Behind the thin keypad film of a laboratory instrument is a 2 mm gap to the circuit board, to be filled so that the film's 14.5 mm key pads have firm rims and splashes cannot enter the film's open display window, 87 x 20 mm at (0, 45). Adhesive bonds the film to the filler's face. The pocket's mouth is 125.6 mm wide at y = 67.3 and 132.6 mm at the lower corners, y = -24.3; its lower edge bows to -27.8 and leans in 1.4 mm by the time it meets the board. On the board stand switches of 4.2 x 3.2 mm at (0, 0), (0, -20), (±10, 19.5), (±40, 1.5), (±40, -18.5) and (±57.5, -8.5), screw heads 5.7 mm across and 1.65 mm high at (±54, 30.5), (±54, 59.5), (±22, -6) and (-50, 14), and pin tails over 3.2 x 18.4 mm at (-53.5, 45); 500 a year.

One clear plate can both back the film and glaze the display, so no separate pane has to be sealed in. I rout it from 2 mm polycarbonate sheet, underside up. A steel-rule die would crush or crack the webs between the pin slot and the screw holes above and below it, which are only 1.25 mm wide. Polycarbonate does not shatter when a finger presses the window, but alcohol can craze it, so splashes there should be wiped off with water.

The outline stays 0.6 mm inside the pocket's mouth. The lower wall leans in 1.4 mm, so a square edge would run 0.8 mm into it. A 1.5 mm bevel round the underside, routed in the same set-up, avoids that and lets the upper face reach y = -27.2, practically to the rim of the lowest key pad.

All 17 switches and screw heads get the same 6.5 mm hole. It clears a switch's 5.3 mm diagonal and a 5.7 mm head, and is small enough for each pad's rim to rest on the plate. The pin tails get a 5 x 20 mm slot.

CAD program (FreeCAD, mm):

```python
"""Key spacer."""

import FreeCAD as App
import Part
from FreeCAD import Vector

PANEL_TOP, PANEL_BOTTOM, PANEL_BOW, PANEL_HALF = 69.5, -30, 3.5, (65, 68.5)
KEYS = {"left": (-10, 19.5), "right": (10, 19.5), "up": (0, 0), "down": (0, -20), "add": (-40, 1.5), "edit": (-57.5, -8.5),
        "delete": (-40, -18.5), "start": (40, 1.5), "stop": (57.5, -8.5), "pause": (40, -18.5)}
WINDOW_V = 45
SPACER = 2
LEDGE = 2.8
SPACER_BEVEL = 1.5
PANEL_SCREWS = [(-50, 14), (-22, -6), (22, -6)]
LCD_HOLES = (108, 29)
HEADER_U = -53.5


def grid(width, height):
    return [(x * width / 2, y * height / 2) for x in (-1, 1) for y in (-1, 1)]


LCD_POSTS = [(x, WINDOW_V + y) for x, y in grid(*LCD_HOLES)]


def round_corners(plate, radius):
    """Fillet the upright edges of a plate that stands on z = 0."""
    upright = [e for e in plate.Edges if abs(e.CenterOfMass.z - SPACER / 2) < 1e-6]
    return plate.makeFillet(radius, upright)


def panel(inset, thickness):
    """Plate with the outline of the keypad."""
    (upper, lower), bottom = (half - inset for half in PANEL_HALF), PANEL_BOTTOM + inset
    left, right = Vector(-lower, bottom + PANEL_BOW, 0), Vector(lower, bottom + PANEL_BOW, 0)
    bow = Part.Arc(left, Vector(0, bottom, 0), right).toShape()
    sides = Part.makePolygon([right, Vector(upper, PANEL_TOP - inset, 0), Vector(-upper, PANEL_TOP - inset, 0), left])
    outline = Part.Face(Part.Wire([bow] + sides.Edges))
    return round_corners(outline.extrude(Vector(0, 0, thickness)), 2.5)


spacer = panel(LEDGE, SPACER)
# it reaches out over the pocket's sloping wall, under the lowest keys
spacer = spacer.makeChamfer(SPACER_BEVEL, [e for e in spacer.Edges if abs(e.CenterOfMass.z) < 1e-6])

holes = [Part.makeCylinder(3.25, SPACER, Vector(x, y, 0)) for x, y in [*KEYS.values(), *LCD_POSTS, *PANEL_SCREWS]]
header = Part.makeBox(5, 20, SPACER, Vector(HEADER_U - 5 / 2, WINDOW_V - 20 / 2, 0))
holes.append(round_corners(header, 1))

result = spacer.cut(holes)
Part.show(result)
```
